This cross-frame stands in the pod of a 35 kg unmanned aeroplane, between fuel tank and main landing gear. Heights z are above the ground, x is from the centre line.

- Shell inside: 144 mm half width at the seam (z 305), belly at z 200. The wing's underside passes at z 483.
- Two gear bearers, 19.05 × 12.7 mm, at x ±80, underside z 231.8. A landing on one wheel pushes one up with 2.1 kN and pulls the other down with 1.3 kN.
- Two wing rails, 15.9 wide × 12.7 mm, at x ±85, z 460, falling 2° aft. They take that load.
- Two 15 mm square longerons at x ±66, top z 285; seam strips 7 × 9 mm behind the seam.
- Tank chocks bonded to the front, x ±35 to ±55, z 314 to 348.
- A fuel hose passes at x −22, z 398, and cable looms at x −100, z 346 and x 103, z 316.
- Petrol may splash it. 40 a year.

The frame has to turn a local push from a bearer into a load on a wing rail, so I put an upright straight above each bearer. It is 24 mm wide. In 6 mm birch plywood, 2.1 kN gives 2,100 / (24 × 6) = 15 MPa in the upright and 2,100 / (19 × 6) = 18 MPa on the bearer's slot. The rail's slot is narrower and is pressed hardest, with 2,100 / (15.9 × 6) = 22 MPa. The wood can carry all three.

Between the uprights a tongue rises to z 350 and backs the tank chocks. Above it, and outside the uprights, windows let hose and looms through. Two slots lighten the lower part. A rim of about 24 mm follows the shell.

Laser cutting makes the outline and all notches in one pass, with 0.1 mm for glue round bearers and longerons. The pod tapers here, so the outline follows the smaller, aft face. The wood is sealed against petrol.

The part in CadQuery (millimetres):

```python
"""Gear frame, drawn flat: x runs across the pod, the solid's y is the height above the ground (z in the brief), and its z runs forward from the middle of the plywood."""

import math
import cadquery as cq

GLUE = 0.1  # bond line between cut pieces
BED = 0.15  # bond line under a formed skin
PLY = 6
POD = [
    (0, 0, 0, 0, 2, 2),
    (30, 43, 70, 40, 2, 2.1),
    (80, 71, 122, 63, 2.1, 2.2),
    (170, 102, 184, 86, 2.2, 2.3),
    (300, 127, 228, 99, 2.3, 2.5),
    (430, 139, 236, 104, 2.45, 2.65),
    (630, 146, 226, 106, 2.75, 2.8),
    (830, 149, 220, 108, 3.2, 2.9),
    (1035, 149, 236, 110, 3.9, 3),
    (1250, 147, 266, 108, 3.9, 3),
    (1460, 143, 261, 97, 4.3, 3),
    (1620, 143, 242, 56, 5.2, 3),
    (1780, 143, 222, 12, 6, 3),
]
CHINE = 305  # height of the seam between the shells
LEAN = 0.055  # both shells lean in from the seam
WALL = 2
GEAR_FRAME_Y = 1290
GEAR_FRAME_TOP = 482
FRAME_BAR = 444
FRAME_RING, FRAME_UPRIGHT = 24, 24
SEAM_STRIP = (7, 9)  # lies behind the seam and laps both shells: width, height
TONGUE = (62, 350)
LONGERON, LONGERON_X, DECK = 15, 66, 285
RAIL_X = 85
RAIL_W = 15.875
RAIL_H = 12.7
RAIL_TOP = -30
GEAR_BEARER = (19.05, 12.7)
WING = cq.Location(cq.Vector(0, 1035, 505), cq.Vector(1, 0, 0), -2)
BOW_TOP = 222
BOW_BOLTS = (80, 77)
BOW_GAP = 7.7
RECESS_TOP = BOW_TOP + BOW_GAP
BEARER_Z = RECESS_TOP + WALL + GLUE
Y = cq.Vector(0, 1, 0)


def sin(degrees):
    return math.sin(math.radians(degrees))


def cos(degrees):
    return math.cos(math.radians(degrees))


def tan(degrees):
    return math.tan(math.radians(degrees))


def point(place, *at):
    return cq.Vector(*(place * cq.Location(cq.Vector(*at))).toTuple()[0])


def heading(place, way):
    return point(place, *way.toTuple()) - point(place, 0, 0, 0)


def curve(points):
    return cq.Edge.makeSpline(points, parameters=list(range(len(points))))


POD_KNOTS = [math.sqrt(row[0]) for row in POD]


def pod_slopes(k):
    lo, hi = max(k - 1, 0), min(k + 1, len(POD) - 1)
    rates = [[(b - a) / (POD_KNOTS[j + 1] - POD_KNOTS[j]) for a, b in zip(POD[j][1:], POD[j + 1][1:])] for j in range(lo, hi)]
    weights = [POD_KNOTS[j + 1] - POD_KNOTS[j] for j in range(lo, hi)][::-1]
    return [sum(w * rate[i] for w, rate in zip(weights, rates)) / sum(weights) for i in range(5)]


def pod_row(y):
    """The row at any station, on smooth curves that close the nose like a paraboloid."""
    s = math.sqrt(max(y, 1e-4))
    k = min(sum(knot <= s for knot in POD_KNOTS), len(POD) - 1) - 1
    h = POD_KNOTS[k + 1] - POD_KNOTS[k]
    t = (s - POD_KNOTS[k]) / h
    return [(1 + 2 * t) * (1 - t) ** 2 * a + t * (1 - t) ** 2 * h * p + t * t * (3 - 2 * t) * b + t * t * (t - 1) * h * q
            for a, b, p, q in zip(POD[k][1:], POD[k + 1][1:], pod_slopes(k), pod_slopes(k + 1))]


def pod_point(y, turn, side):
    """A point on the outside: turn runs from 0 at the port seam to 180 at the starboard seam, over the top (side 1) or under the belly."""
    wide, high, deep, above, below = pod_row(y)
    high, n = (high, above) if side > 0 else (deep, below)
    r = (abs(cos(turn)) ** n + abs(sin(turn)) ** n) ** (-1 / n)
    z = high * sin(turn) * r
    return cq.Vector((wide - LEAN * z) * cos(turn) * r, y, CHINE + side * z)


def pod_normal(y, turn, side):
    here = pod_point(y, turn, side)
    return (pod_point(y + 0.01, turn, side) - here).cross(pod_point(y, turn + 0.01, side) - here).normalized() * side


def pod_arch(y, side, inset, count=24):
    """The half section at y of the surface that lies inset inside the pod."""
    points = []
    for k in range(count + 1):
        turn, station = 180 * k / count, y - inset * (y < 10)
        for _ in range(5):
            normal = pod_normal(station, turn, side)
            station = max(y + inset * normal.y, 0.01)
        p = pod_point(station, turn, side) - normal * inset
        points.append(cq.Vector(p.x, y, p.z if 0 < k < count else CHINE))
    return points


def pod_section(y, inset):
    """The whole section at y, as an upper and a lower edge that run anticlockwise."""
    upper, lower = ([cq.Vector(p.x, p.z, 0) for p in pod_arch(y, side, inset)] for side in (1, -1))
    return curve(upper), curve([upper[-1], *lower[-2:0:-1], upper[0]])


def seam_edge(y):
    """How far out the seam strip reaches at a station."""
    return pod_arch(y, 1, WALL + BED, 2)[0].x - LEAN * SEAM_STRIP[1] / 2


def rail_height(y):
    """Height of the wing rails' middle at a station of the pod."""
    start, way = point(WING, 0, 0, RAIL_TOP - RAIL_H / 2), heading(WING, Y)
    return start.z + way.z * (y - start.y) / way.y


def touch(edge, lo, hi, height, radius):
    """Where an arc centred at this height touches the rising edge from inside: the edge's parameter and the arc's centre."""
    for _ in range(50):
        u = (lo + hi) / 2
        way = edge.tangentAt(u, mode="parameter")
        centre = edge.positionAt(u, mode="parameter") + cq.Vector(-way.y, way.x, 0) * radius
        if centre.y < height:
            lo = u
        else:
            hi = u
    return u, centre


def corner(centre, start, end, radius):
    """The short arc from start to end."""
    middle = centre + (start + end - centre * 2).normalized() * radius
    return cq.Edge.makeThreePointArc(start, middle, end)


y = GEAR_FRAME_Y
thick = PLY
top = GEAR_FRAME_TOP
opening = FRAME_BAR
holes = [(0, 248, 96, 54), (0, 316, 56, 40)]
radius = 8  # corners of the windows

# side window, between an upright and the ring
upper, lower = pod_section(y, WALL + FRAME_RING)
inner, sill = BOW_BOLTS[0] + FRAME_UPRIGHT / 2, DECK + 8
u_top, c_top = touch(upper, 0, 12, opening - radius, radius)
u_sill, c_sill = touch(lower, 12, 24, sill + radius, radius)
a = upper.positionAt(u_top, mode="parameter")
b = cq.Vector(c_top.x, opening, 0)
c = cq.Vector(inner + radius, opening, 0)
d = cq.Vector(inner, opening - radius, 0)
e = cq.Vector(inner, sill + radius, 0)
f = cq.Vector(inner + radius, sill, 0)
g = cq.Vector(c_sill.x, sill, 0)
h = lower.positionAt(u_sill, mode="parameter")
outline = cq.Wire.assembleEdges([
    upper.trim(0, u_top),
    corner(c_top, a, b, radius),
    cq.Edge.makeLine(b, c),
    corner(cq.Vector(c.x, d.y, 0), c, d, radius),
    cq.Edge.makeLine(d, e),
    corner(cq.Vector(f.x, e.y, 0), e, f, radius),
    cq.Edge.makeLine(f, g),
    corner(c_sill, g, h, radius),
    lower.trim(u_sill, 24),
])
side_window = cq.Workplane("XY").newObject([outline]).toPending().extrude(thick / 2)

# middle window, between the uprights and above the tongue
middle_window = (
    cq.Workplane("XY", origin=(0, TONGUE[1], 0))
    .box(2 * BOW_BOLTS[0] - FRAME_UPRIGHT, opening - TONGUE[1], thick / 2, centered=(True, False, False))
    .edges("|Z")
    .fillet(radius)
)

notch = min(seam_edge(y), seam_edge(y + thick)) - SEAM_STRIP[0] - GLUE
profile = (
    cq.Sketch()
    .face(cq.Wire.assembleEdges(pod_section(y + thick, WALL + BED)))
    .push([(0, top + 100)])
    .rect(400, 200, mode="s")
    .push([(s * (notch + 10), CHINE) for s in (1, -1)])
    .rect(20, SEAM_STRIP[1] + 2 * GLUE, mode="s")
    .push([(s * LONGERON_X, DECK - LONGERON / 2) for s in (1, -1)])
    .rect(LONGERON + 2 * GLUE, LONGERON + 2 * GLUE, mode="s")
    .push([(s * RAIL_X, rail_height(y + thick / 2)) for s in (1, -1)])
    .rect(RAIL_W + 2 * GLUE, RAIL_H + 4 * GLUE + thick * tan(2), mode="s")
    .push([(s * BOW_BOLTS[0], BEARER_Z + GEAR_BEARER[1] / 2) for s in (1, -1)])
    .rect(GEAR_BEARER[0] + 2 * GLUE, GEAR_BEARER[1] + 2 * GLUE, mode="s")
)
for x, z, width, height in holes:
    profile = profile.push([(x, z)]).slot(width - height, height, mode="s")
profile = profile.reset()

result = (
    cq.Workplane("XY")
    .placeSketch(profile)
    .extrude(thick / 2)
    .cut(middle_window)
    .cut(side_window)
    .cut(side_window.mirror("YZ"))
    .mirror("XY", union=True)
)
```
